- One of two end supports for a tool rail under the front edge of a grooming table.
- The rail is a stainless tube, 16 mm in diameter. Its axis runs 42 mm below the underside of a 22 mm MDF board.
- Hooks slide along the rail, so its full 380 mm between the two supports must stay free.
- The two supports and the rail are put together first and then fitted to the board from below.
- Load: scissors and combs, and now and then a 100 N tug by hand.
- Groomers brush past it; wet hands and disinfectant.
- 3,000 a year.

Supporting the rail at its ends only keeps the whole length free for hooks. Each hanger is an L of 2 mm stainless 304, 40 mm wide, laser-cut and folded once. It matches the rail, which is welded to the inside of the hanging leg.

The foot is 25 mm long and turns inward above the rail, so nothing sticks out past the ends. Its two 4.5 mm holes are 26 mm apart, 13 mm either side of the rail's axis. An 8 mm screw head then clears the 16 mm tube by 1 mm, and a driver can reach it from below beside the rail.

The leg is 56 mm deep, 6 mm more than the rail's lowest point. Its lower corners have a 14 mm radius, because hands and sleeves pass there. A 4 mm hole on the rail's axis vents the closed tube during welding. The welded rail is polished as one piece.

CAD program (CadQuery, mm):

```python
"""Rail hanger."""

import cadquery as cq

VENT_D = 4
SCREW_HOLE = 4.5
SHEET_T = 2
FOOT_W = 25
FOOT_HOLE = 16
RAIL_DROP = 42
HANGER_W, HANGER_R, HANGER_SCREWS = 40, 14, 26
HANGER_FOLD = (FOOT_W, RAIL_DROP + HANGER_R)


def folded(foot, drop, t, width):
    """Strip folded to an L in the YZ plane, inside radius t, width along x."""
    return (
        cq.Workplane("YZ")
        .polyline([(0, 0), (foot, 0), (foot, -t), (t, -t), (t, -drop), (0, -drop)])
        .close()
        .extrude(width / 2, both=True)
        .edges(cq.selectors.NearestToPointSelector((0, t, -t)))
        .fillet(t)
        .edges(cq.selectors.NearestToPointSelector((0, 0, 0)))
        .fillet(2 * t)
    )


result = (
    folded(*HANGER_FOLD, SHEET_T, HANGER_W)
    .edges("|Y")
    .edges("<Z")
    .fillet(HANGER_R)
    .faces(">Z")
    .workplane(origin=(0, FOOT_HOLE, 0))
    .rarray(HANGER_SCREWS, 1, 2, 1)
    .hole(SCREW_HOLE)
    .faces("<Y")
    .workplane(origin=(0, 0, -RAIL_DROP))
    .hole(VENT_D)
)
```
